- Job: one of two driven wheels in the revolving turret of a floor-cleaning robot. It carries a stretched-on rubber tyre, 22 mm outside and about 4 wide.
- Datum: middle of the axle, measured outward along it in mm.
- Axle: 2 mm steel, knurled, ending at 12.2.
- Turret housing: its side wall is at 8. It may stop the axle from drifting sideways, but the tyre must not rub on it.
- Room: wheel and tyre turn inside a round well of 18 radius about the upright axis through the datum.
- Load: about 1.5 N of weight. The axle gives 19 mN m to both wheels together at 170 rpm, and 71 mN m if the drive stalls on one wheel.
- The turret swings while the tyre is on the floor, which pushes the tyre sideways both ways.
- Pressed on by hand, with no gauge.
- Hair and dust.
- 400,000 a year.

The tyre is pushed sideways whenever the turret swings, so a plain rim would let it walk off. A rib 1 wide and 0.7 high runs round the middle of the rim and holds it both ways. The mould parts at that rib, so it needs no slides.

The seat is 18 across, which leaves 2 of rubber under a 22 tyre. It spans 9 to 13 along the axle. The tyre's outer corner is then √(13² + 11²) = 17.0 from the turret's axis, inside the well's 18.

The hub starts at 8.25, which leaves 0.25 to the housing, and its 1.94 bore is blind with 0.8 of wall outside. The axle's end is the stop. The bore is 3.95 deep.

A web of 1.4 on the inner side joins hub and rim, and the outer side is hollow, so the sections cool evenly. Acetal holds the press fit, and its hub face slides on the housing without a washer.

CAD program (CadQuery, mm):

```python
"""Drive wheel. Its hub faces the housing, a little below z = 0; a rib round its rim keeps the tyre from walking either way. z runs outward along the axle, and z = 0 is 9 from the axle's middle."""

import math
import cadquery as cq

SIDES = (-1, 1)
PRESS_BORE = 1.94
CAP_T = 0.8  # hubs on the shafts' ends have blind bores, and stop on their floors
HOUSING = (16, 20.8)
TYRE_X, TYRE_W, TYRE_SEAT, TYRE_RIB = 9, 4, 9, (1, 0.7)  # the rib, wide and high, lies in a groove of the tyre


def bore(mouth, floor, d, lead=0.3):
    """A straight hole with a lead-in at its mouth."""
    inward = math.copysign(lead, floor - mouth)
    return (
        cq.Workplane("XZ")
        .polyline([(0, mouth), (d / 2 + lead, mouth), (d / 2, mouth + inward), (d / 2, floor), (0, floor)])
        .close()
        .revolve(360, (0, 0), (0, 1))
    )


hub, wide, crest = HOUSING[0] / 2 + 0.25 - TYRE_X, TYRE_W, TYRE_SEAT + TYRE_RIB[1]
near, far = ((wide + s * TYRE_RIB[0]) / 2 for s in SIDES)
wheel = (
    cq.Workplane("XZ")
    .moveTo(0, hub)
    .lineTo(2.5, hub)
    .lineTo(2.5, 0)
    .lineTo(TYRE_SEAT, 0)
    .lineTo(TYRE_SEAT, near)
    .lineTo(crest, near)
    .lineTo(crest, far - 0.3)
    .tangentArcPoint((crest - 0.3, far), relative=False)
    .lineTo(TYRE_SEAT, far)
    .lineTo(TYRE_SEAT, wide - 0.3)
    .lineTo(TYRE_SEAT - 0.3, wide)
    .lineTo(TYRE_SEAT - 1.3, wide)
    .lineTo(TYRE_SEAT - 1.4, 1.4)
    .lineTo(2.5, 1.4)
    .lineTo(2.4, wide)
    .lineTo(0, wide)
    .close()
    .revolve(360, (0, 0), (0, 1))
    .cut(bore(hub, wide - CAP_T, PRESS_BORE))
)

result = wheel
```
